Chips fall on a small machine slide, and this part keeps them off its screw and guides. The carriage passes both under and over it. Heights are from the tops of the two end plates, in mm.
- End plates: 88 wide, inner faces 245 apart, 11 and 24 thick. Each has two M4 threads, 31 apart across the slide, 5.5 and 12 outside the inner faces.
- Carriage: a deck 8.5 below, a table 4 above, and side walls 33.5 from the centre line. It comes within 8 of either plate.
- A hand pressing 50 N at mid-span must not push the part onto the deck.
- It is removed now and then for service. The carriage's table, held by four M5 screws from above, comes off first.
- Quantity: 300 a year.

Room is the problem: 4 mm above the plates, 8.5 below, and a span of 262 mm between screws. A flat strip of 2 mm aluminium, 62 wide, would sag 6.6 mm under the hand, and about 65 N would put it on the deck. Two folded lips, reaching 7 mm below the plates' tops, raise its stiffness about fifteen times and bring the sag to about 0.5 mm. The lips clear the deck by 1.5 mm, which takes about 150 N to close, and the carriage's walls by 2.5.

Laser cutting and two bends need no tooling of their own. 5052-H32 takes the 2 mm inside radius without cracking, and is anodised black.

The lips would strike the end plates, so they stop 5 mm short of each. Over the plates only the flat between the bends runs on, 54 mm wide, to a full length of 280. Four 4.5 mm holes take the screws.

The model, in CadQuery:

```python
"""Cover."""

import cadquery as cq

BASE_L = 245
FAR_T = 11
MOTOR_T = 24
CLEAR = {3: 3.4, 4: 4.5, 5: 5.5}
COVER_W, COVER_T, COVER_R, LIP_H, LIP_SHORT = 62, 2, 2, 9, 5
COVER_SCREW_SPAN = 31
COVER_L = FAR_T + BASE_L + MOTOR_T
COVER_FLAT = COVER_W - 2 * (COVER_R + COVER_T)  # beyond its lips the cover narrows to the flat between the bends
COVER_SCREWS = [(x, side * COVER_SCREW_SPAN / 2) for x in (-FAR_T / 2, BASE_L + MOTOR_T / 2) for side in (-1, 1)]

lip_l = BASE_L - 2 * LIP_SHORT
lip_plane = cq.Workplane("XY", origin=(LIP_SHORT, 0, COVER_T - LIP_H))

inside = (
    lip_plane
    .box(lip_l, COVER_W - 2 * COVER_T, LIP_H - COVER_T, centered=(False, True, False))
    .edges("|X and >Z").fillet(COVER_R)
)
plate = (
    cq.Workplane("XY", origin=(-FAR_T, 0, 0))
    .box(COVER_L, COVER_FLAT, COVER_T, centered=(False, True, False))
)

cover = (
    lip_plane
    .box(lip_l, COVER_W, LIP_H, centered=(False, True, False))
    .edges("|X and >Z").fillet(COVER_R + COVER_T)
    .cut(inside)
    .union(plate)
    .faces(">Z").workplane(origin=(0, 0, COVER_T))
    .pushPoints(COVER_SCREWS)
    .hole(CLEAR[4])
)

result = cover
```
